Four of these hold a motor's stator sheets together and let the frame's long M8 bolts pass. The sheets, stacked 100.8 mm long, have 14.1 mm holes, each open to the outside through a 1.5 mm slit for a weld. A steel plate 3.1 mm thick lies at either end of the stack, with a 12.1 mm hole in line; the plate is welded on there, and its outer face must stay free of the bead. During welding a press holds the stack tight, and in service the bolts' clamping force passes mainly through the sheets. At 2,000 motors, 8,000 are needed a year.

The piece must weld to sheets and plates and have a bore, so I start from S235 precision tube, 14 mm outside and 9 mm inside, which leaves 0.5 mm round the M8 bolt with no deep drilling.

A lathe turns a 12 mm spigot on each end. The two shoulders stand 100.8 mm apart and stop the end plates there, so the stack comes out of the press at its length. The spigots are 2.5 mm long in 3.1 mm plates; the remaining 0.6 mm is room for the weld. Small chamfers help the bar through the sheets.

The model, in OpenSCAD:

```openscad
// Tie bar. A tube for the tie bolt; its shoulders set the stack's length.

$fn = 96;

CLEARANCE = 9;  // M8
LEAD_IN = 0.5;
SHEET = 0.35;
SHEETS = 288;
STACK = SHEETS * SHEET;
TIE_BAR = 14;
TIE_SPIGOT = [12, 2.5];  // it stands in the end plate, whose hole leaves room for the bead

// The round piece revolved from points [diameter, z].
module revolved(points) {
    rotate_extrude()
        polygon([for (p = points) [p[0] / 2, p[1]]]);
}

// Points [diameter, z] from the spigot's end to the shoulder at z = 0.
function tie_bar_end() =
    let (spigot = TIE_SPIGOT[0], long = TIE_SPIGOT[1], c = LEAD_IN)
    [[spigot - c, -long], [spigot, c / 2 - long], [spigot, 0], [TIE_BAR - 2 * c, 0], [TIE_BAR, c]];

end = concat([[CLEARANCE, -TIE_SPIGOT[1]]], tie_bar_end());

revolved(concat(end, [for (i = [len(end) - 1 : -1 : 0]) [end[i][0], STACK - end[i][1]]]));
```
